- Joins a pipette's liquid end to its handle. Users undo it by hand, without tools, before autoclaving; it stays on the liquid end and goes in too, at 121 °C.
- Datum: the underside of the grip, on the pipette's axis; depths count downwards. The handle's outside thread, M17 x 1, reaches down to 8.5 mm.
- The liquid end's stem, 12 mm across, has a flange 15.6 mm across from 10 to 12 mm. Three wave washers between flange and thread end press it down with 42 N when the gap is 1.5 mm.
- The flange must turn on the nut, and friction must hold its angle. Turning may take 225 N mm at most, shared by the flange's two faces.
- Ejecting tips can pull the stem down with another 48 N.
- An ejector foot slides past, 11.4 mm from the axis. A collar lies at 14.5 mm.
- 3,000 a year.

The washers' force decides how stiffly the joint turns, so it must not depend on how hard the user tightens. The nut therefore stops with its top face on the grip. Its inner floor is then 12 mm down, which always leaves the washers their 1.5 mm gap.

Friction on this floor gives 42 N x 0.25 x 7 mm = 74 N mm. With the same on the flange's upper face it makes 147 N mm, below the 225 allowed.

I mould it in PP-GF30, which stands steam at 121 °C, with the thread on an unscrewing core. The floor is 2 mm thick: 42 + 48 = 90 N shears it at 90 / (π x 15.9 x 2) = 0.9 MPa. The holes for stem and flange are 0.3 mm wider than these, so the nut does not guide the stem.

The outside grows from 21.4 to 22 mm, which clears the foot by 0.4 mm. Eight flutes, 0.5 mm deep, give the fingers a hold and leave at least 1.7 mm of wall outside the thread.

CAD program (build123d, mm):

```python
"""Coupling nut. z runs up the pipette's axis from the nut's underside, 14 mm below the grip's.
The heights named below count up from the pipette's nozzle ends; the grip's underside is at GRIP_Y."""

from build123d import *

STEM = 12
FLANGE = 15.6
FLANGE_Y = 118.5
FLANGE_TOP = 120.5
NUT, NUT_Y, NUT_THREAD = 22, 116.5, 17  # M17 x 1
GRIP_Y = 130.5
CUT = Mode.SUBTRACT
UP = (Align.CENTER, Align.CENTER, Align.MIN)


def turned(*profile, start=0):
    """A solid of revolution about z from (diameter, height) corners; heights count from start."""
    with BuildPart() as solid:
        with BuildSketch(Plane.XZ):
            Polygon(*[(d / 2, z - start) for d, z in profile], align=None)
        revolve(axis=Axis.Z)
    return solid.part


with BuildPart() as nut:
    add(turned((STEM + 0.3, NUT_Y), (NUT - 1.6, NUT_Y), (NUT - 0.6, NUT_Y + 0.5), (NUT, GRIP_Y), (NUT_THREAD, GRIP_Y), (NUT_THREAD, FLANGE_TOP - 0.5),
               (FLANGE + 0.3, FLANGE_TOP - 0.5), (FLANGE + 0.3, FLANGE_Y), (STEM + 0.3, FLANGE_Y), start=NUT_Y))
    with PolarLocations(NUT / 2 + 1.8, 8, start_angle=22.5):  # flutes for the fingers
        Cone(2.6, 2.4, GRIP_Y - NUT_Y - 3, align=UP, mode=CUT)

result = nut.part
```
